A handle-driven disc in a switch has to take a spring-loaded cam along, after some free travel. We need the peg on the cam that the disc catches.

- The cam is a pack of three 3 mm steel layers with aligned 7.1 mm holes, 17 mm from the shaft's axis.
- The disc lies 0.3 mm behind the pack and is 6 mm thick. Its curved slot is 8.2 mm wide.
- A fixed plate stands 6.5 mm behind the pack.
- In front of the pack, a coil spring comes within 5 mm of the peg's axis.
- Load: up to 32 N m on the disc, either way, with sliding in the slot; 10,000 operations.
- The peg should also help to hold the layers together for good.
- Yearly need: 20,000.

At 17 mm radius, 32 N m puts 1,880 N on the peg. Its working end is 8 mm in diameter, with 0.2 mm of play in the slot. It stands out 5.5 mm, so it covers 5.2 mm of the disc and stays 1 mm off the fixed plate.

Through the pack it steps down to 7 mm. The shoulder bears on the back layer, and a riveted head in front clamps all three. That head is 9.8 mm across, just inside the room left by the coil. The step is the weakest place: 1,880 N × 2.9 mm / 33.7 mm³ = 162 MPa in bending.

Cold heading makes the step from boron steel wire. The peg is hardened against wear in the slot, except for the tail, which must stay soft to be riveted.

The model, in FreeCAD:

```python
"""Catch pin."""

import FreeCAD as App
import Part
from FreeCAD import Vector

CAM_T = 3
DRIVER_T = 6
CATCH_PIN_D = 8
PIN_STEP = 1
RIVET_D, RIVET_H = 1.4, 0.2  # a rivet head, in diameters of its shank
CATCH_PIN = [(CATCH_PIN_D, DRIVER_T - 0.5), (CATCH_PIN_D - PIN_STEP, 3 * CAM_T)]

solids = []
z = 0
for d, length in CATCH_PIN:
    solids.append(Part.makeCylinder(d / 2, length, Vector(0, 0, z)))
    z += length
d = CATCH_PIN[-1][0]
solids.append(Part.makeCylinder(RIVET_D * d / 2, RIVET_H * d, Vector(0, 0, z)))

pin = solids[0].multiFuse(solids[1:]).removeSplitter()

result = pin
Part.show(result)
```
